Inside the welded steel hull of a small tracked sprayer, the 4 mm side wall must be backed up at two places where an outrigger for a robot arm pushes on it from outside. The push is horizontal, up to 3.7 kN with shock, and acts 235 mm above the floor's top face. The floor lies at 0 and the underside of the hull's 3 mm top rim at 302 mm; both can take the reaction. An electronics tray stands on the floor 43 mm from the wall's inner face. The bay is dry. 40 pieces a year.

The wall spans 302 mm from floor to rim and is pushed near its top. The bending moment there is 3,700 × 235 × 67 / 302 = 193 N m. A 60 mm strip of the 4 mm wall has a section modulus of only 160 mm³ and would fold.

A flat rib on edge, laser cut from 3 mm S235 and welded to wall, floor and rim, makes the wall its flange. At 35 mm deep the pair has about 1,250 mm³, so the free edge sees about 155 MPa. The depth also leaves 8 mm to the tray.

The rib keeps its full depth from the floor up to the height of the push. Above that the moment falls quickly, so the edge slopes in to 12 mm at the rim. The change of slope is an outside corner of about 161°, so it makes no notch; the 20 mm radius only smooths it. There are no bends or holes.

The part in FreeCAD (millimetres):

```python
"""Wall rib. x runs from the wall's inner face into the bay, y up; the floor's top face, the brief's 0, lies at y = 113."""

import FreeCAD as App
import Part
from FreeCAD import Vector

SHEET = 3
HULL_FLOOR = 110
HULL_TOP = 418
WALL_TOP = HULL_TOP - SHEET
LID_LAND = 24
TUBE = 20
RAIL_TOP = HULL_TOP + TUBE
CROSS_WEB, WALL_RIB = (95, 90), 35  # reach and depth of the outrigger's bracket outside the wall, whose foot pushes 90 below RAIL_TOP; and this rib's depth
FLOOR_TOP = HULL_FLOOR + SHEET

# carries the outrigger's push to floor and rim
corner = Vector(WALL_RIB, RAIL_TOP - CROSS_WEB[1], 0)
points = [
    Vector(0, FLOOR_TOP, 0),
    Vector(WALL_RIB, FLOOR_TOP, 0),
    corner,
    Vector(LID_LAND / 2, WALL_TOP, 0),
    Vector(0, WALL_TOP, 0),
]
rib = Part.Face(Part.makePolygon(points + points[:1])).extrude(Vector(0, 0, SHEET))

middle = corner + Vector(0, 0, SHEET / 2)
rib = rib.makeFillet(20, [e for e in rib.Edges if e.CenterOfMass.distanceToPoint(middle) < 0.01])

result = rib
Part.show(result)
```
